We need the piece that holds a quadcopter's four arm roots up against the body's floor plate. The arms are 4 mm thick and lie flat on it from below. From the body's centre, in mm, each arm has two M2 screws coming up from underneath: at (±5, ±16.3) and (±17, ±23.5). Their flanged heads are 4.7 across and 1.2 high.

Four more heads of the same size, at (±10, ±10), sit against the floor plate above and must stay reachable with a key. The arms' undersides are 5 mm above the ground, and nothing here, heads included, may come closer to it than 2.5 mm. When one motor takes 80 N upward, its arm's inner end presses down with up to 190 N near the inner screw. It meets grit and wet grass. 500 a year.

Ground clearance sets the thickness: 5 - 2.5 - 1.2 leaves 1.3 mm at most, so I take 1 mm sheet, and the heads end 2.8 mm up. At that thickness I want a strong alloy, hence 7075-T6, drilled and routed, then anodised against the wet.

The arm's 190 N comes down close to the inner screw, whose head carries it, so the plate needs metal only round and between the screws. That gives an X: four strips about 6.7 mm wide, each covering its pair of 2.2 mm holes, joined by a 7 mm waist. One plate instead of four loose straps keeps the roots in line and gives a single part to remove.

The edges pass about 4.3 mm from the centres at (±10, ±10), which leaves some 2 mm round those heads for the key. The inner corners have large radii.

CAD program (build123d, mm):

```python
"""Clamp plate. An X under the arms' roots, clear of the four screw heads at (±10, ±10)"""

from build123d import *

CLAMP_T = 1
M2_CLEAR = 2.2
STANDOFF_AT = (17, 23.5)
ARM_SCREW_AT = (5, 16.3)  # each arm's inner screw


def pair(x, y):
    return [(x, y), (-x, y)]


def four(x, y):
    return pair(x, y) + pair(x, -y)


def outline(corners):
    """A flat face through corners (x, y, radius)."""
    with BuildSketch() as sketch:
        Polygon(*[c[:2] for c in corners], align=None)
        for x, y, radius in corners:
            if radius:
                fillet(sketch.vertices().sort_by_distance((x, y, 0))[0], radius)
    return sketch.sketch


def symmetric(half):
    """The outline whose +x half runs through these corners."""
    return outline(half + [(-x, y, r) for x, y, r in reversed(half) if x])


quarter = [(3.5, 10, 8), (8.5, 14.5, 8), (21.7, 22.6, 3.2), (18.2, 28.3, 3.2), (3.5, 19.6, 6)]
with BuildPart() as plate:
    with BuildSketch():
        add(symmetric([(x, -y, r) for x, y, r in quarter[::-1]] + quarter))
        with Locations(*four(*STANDOFF_AT), *four(*ARM_SCREW_AT)):
            Circle(M2_CLEAR / 2, mode=Mode.SUBTRACT)
    extrude(amount=CLAMP_T)

result = plate.part
```
